- Permanently clamps two stainless pressings, a caster's top plate and the race cup under it, face to face. The pair holds the swivel together.
- Both sheets are 2 mm thick with a 14 mm hole on the swivel axis.
- Above: the plate's seat lies 2.5 mm below the cart's mounting face, which nothing may pass. The seat is flat to radius 9.3 mm, then curves up to 0.7 mm below the mounting face at radius 13.5 mm.
- Below: the cup's underside is flat to radius 8.2 mm, inside a neck of 18 mm bore.
- With 150 kg standing on the caster, balls pull the cup down with at least 520 N, 16 mm off the axis.
- It must not loosen on tiled floors or rust under daily washing.
- 200,000 a year.

It has to be closed from one side, inside an 18 mm neck, and never loosen, so a hollow rivet with a spread tail suits better than a nut. I cold head it from soft stainless 304 wire, pierce and anneal it.

The shank fills the 14 mm holes. A 10 mm bore leaves a 2 mm wall, thin enough for an orbital riveter to turn over. The set tail is 17 mm across and 2 mm thick, and fits in the neck.

If the shank alone took the off-centre pull, the moment would be 520 × 16 = 8,300 N mm. On a section modulus of 199 mm³ that is 42 MPa, plus 520/75 = 7 MPa direct. Annealed 304 yields near 230 MPa, which leaves room for uneven sharing.

The head is 23 mm across and 2.3 mm high, so it ends 0.2 mm below the mounting face. Its underside is flat on the seat, then slopes up to clear the plate's curve.

The part in CadQuery (millimetres):

```python
"""Rivet, as set, head up. Z is the swivel axis and starts at the floor; the cart's mounting face is at Z = 100."""

import cadquery as cq

PLATE_T = 2
SEAT_Z = 97.5
SEAT_R = 9.3
CUP_T = 2
CUP_TOP = SEAT_Z - PLATE_T
HEAD_D, HEAD_H, HEAD_RIM, RIVET_BORE, MOUTH_R = 23, 2.3, 0.9, 10, 1.2
RIVET_HOLE, TAIL_D, TAIL_H = 14, 17, 2
HEAD_TOP = SEAT_Z + HEAD_H
HEAD_CORNERS = [(RIVET_BORE / 2, HEAD_TOP), (HEAD_D / 2, HEAD_TOP), (HEAD_D / 2, HEAD_TOP - HEAD_RIM), (SEAT_R, SEAT_Z)]
HEAD_RADII = [MOUTH_R, 0.6, 0.5, 1]

bore, shank, tail, grip = RIVET_BORE / 2, RIVET_HOLE / 2, TAIL_D / 2, CUP_TOP - CUP_T
corners = [*HEAD_CORNERS, (shank, SEAT_Z), (shank, grip), (tail, grip), (tail, grip - TAIL_H), (bore, grip - TAIL_H)]
radii = [*HEAD_RADII, 0.1, 0.1, 0.5, 1.2, MOUTH_R]

profile = cq.Sketch().polygon([*corners, corners[0]])
for (x, z), radius in zip(corners, radii):
    profile = profile.reset().vertices(cq.selectors.NearestToPointSelector((x, z, 0))).fillet(radius)
profile.reset()

rivet = cq.Workplane("XZ").placeSketch(profile).revolve(360, (0, 0, 0), (0, 1, 0))

result = rivet
```
